A mobile robot's chassis is open behind each wheel, where a belt drive turns. This panel closes the opening at two diagonally opposite corners, front left and rear right. Measure x outward from the robot's middle plane, y from its centre towards the wheel, and z up from the floor plate.

- The deck's underside is at z = 133 mm. Deck and floor plate each have a hole for an M4 screw at x = 117, y = 80.
- A corner upright has its outer face at x = 136 and a vertical T-slot for M4 nuts at y = 256. It ends at y = 266.
- A shaft with a 35 mm sleeve passes through at y = 202, z = 42.5, and rises and falls by 7.2 mm.
- The drive fills y = 98 to 240 and reaches x = 133 when the axle rocks. The wheel comes in to x = 142.
- Indoor use; 100 a year.

The panel has to stand between x = 133 and x = 142, so a flat web of 2 mm sheet suits it, lying against the upright at x = 136 to 138. It is lasered and bent from 5052, which needs no tooling of its own.

At the upright, two 4.5 mm holes take screws into the T-slot. At the other end there is no upright, so a short tab is bent inward at top and bottom, each with a 5.4 mm hole for an M4 clinch nut. The tabs run only from y = 70 to 96, because the drive begins at 98. Elsewhere the web stops 5 mm short of deck and floor plate, clear of the bends.

The shaft passes through an upright slot, 44 mm wide and 58 mm high. With the sleeve 7.2 mm off centre, 4.3 mm remains above or below it.

The part in FreeCAD (millimetres):

```python
"""Wheel panel A, drawn at the front left corner as the mirror image of panel B.

Here z counts from the ground, so the floor plate's top is at z = 59.1, and the finished panel's y is negative towards the wheel.
"""

import FreeCAD as App
import Part
from FreeCAD import Vector

CLEAR = {3: 3.4, 4: 4.5, 5: 5.5, 6: 6.6, 8: 9}
CLINCH_HOLE = 5.4
WHEEL_D = 203.2
HALF_BASE = 202
AXLE_Z = WHEEL_D / 2
BEAM_W = 55
RISER_H = 15
SHEET_T = 2
RAIL_T = 3
BEND_R = {SHEET_T: 2, RAIL_T: 4}
HEIGHT = 133  # between floor plate and deck; sheets that slide in between are bent up to 0.3 under this, never over
FLOOR_TOP = AXLE_Z - BEAM_W / 2 - RISER_H
DECK_Z = FLOOR_TOP + HEIGHT
CELL = 20
UPRIGHT_X = 116
UPRIGHT_Y = 256
PANEL_X, PANEL_START, PANEL_TAB, PANEL_TAB_L = UPRIGHT_X + CELL, 70, 30, 26
PANEL_SCREW, PANEL_NUT_ZS = (117, 80), (85, 165)  # behind the wheels
PANEL_SLOT = (58, 44)  # lets the shaft rise and fall
PANEL_END, PANEL_EDGE = UPRIGHT_Y + CELL / 2, BEND_R[SHEET_T] + SHEET_T + 1


def rounded_block(x_end, low, high, r):
    """A block as long as the tabs, from their free edge to x_end, with its two edges along y at x_end rounded."""
    x_start = PANEL_X + SHEET_T - PANEL_TAB
    block = Part.makeBox(x_end - x_start, PANEL_TAB_L, high - low, Vector(x_start, PANEL_START, low))
    edges = [e for e in block.Edges if abs(e.CenterOfMass.x - x_end) < 1e-4 and e.BoundBox.YLength > 1]
    return block.makeFillet(r, edges)


def slot(y, z):
    """The upright slot through the web, centred at y, z."""
    length, width = PANEL_SLOT
    r = width / 2
    h = length / 2 - r
    wire = Part.Wire([
        Part.LineSegment(Vector(PANEL_X, y + r, z - h), Vector(PANEL_X, y + r, z + h)).toShape(),
        Part.Arc(Vector(PANEL_X, y + r, z + h), Vector(PANEL_X, y, z + h + r), Vector(PANEL_X, y - r, z + h)).toShape(),
        Part.LineSegment(Vector(PANEL_X, y - r, z + h), Vector(PANEL_X, y - r, z - h)).toShape(),
        Part.Arc(Vector(PANEL_X, y - r, z - h), Vector(PANEL_X, y, z - h - r), Vector(PANEL_X, y + r, z - h)).toShape(),
    ])
    return Part.Face(wire).extrude(Vector(SHEET_T, 0, 0))


def make_wheel_panel_b():
    outside = rounded_block(PANEL_X + SHEET_T, FLOOR_TOP, DECK_Z, BEND_R[SHEET_T] + SHEET_T)
    inside = rounded_block(PANEL_X, FLOOR_TOP + SHEET_T, DECK_Z - SHEET_T, BEND_R[SHEET_T])
    web = Part.makeBox(SHEET_T, PANEL_END - PANEL_START, HEIGHT - 2 * PANEL_EDGE,
                       Vector(PANEL_X, PANEL_START, FLOOR_TOP + PANEL_EDGE))
    panel = outside.cut(inside).fuse(web).removeSplitter()

    panel = panel.cut(slot(HALF_BASE, AXLE_Z))
    for z in PANEL_NUT_ZS:
        panel = panel.cut(Part.makeCylinder(CLEAR[4] / 2, SHEET_T + 2, Vector(PANEL_X - 1, UPRIGHT_Y, z), Vector(1, 0, 0)))
    panel = panel.cut(Part.makeCylinder(CLINCH_HOLE / 2, HEIGHT + 2, Vector(*PANEL_SCREW, FLOOR_TOP - 1)))
    return panel.removeSplitter()


result = make_wheel_panel_b().mirror(Vector(0, 0, 0), Vector(0, 1, 0))
Part.show(result)
```
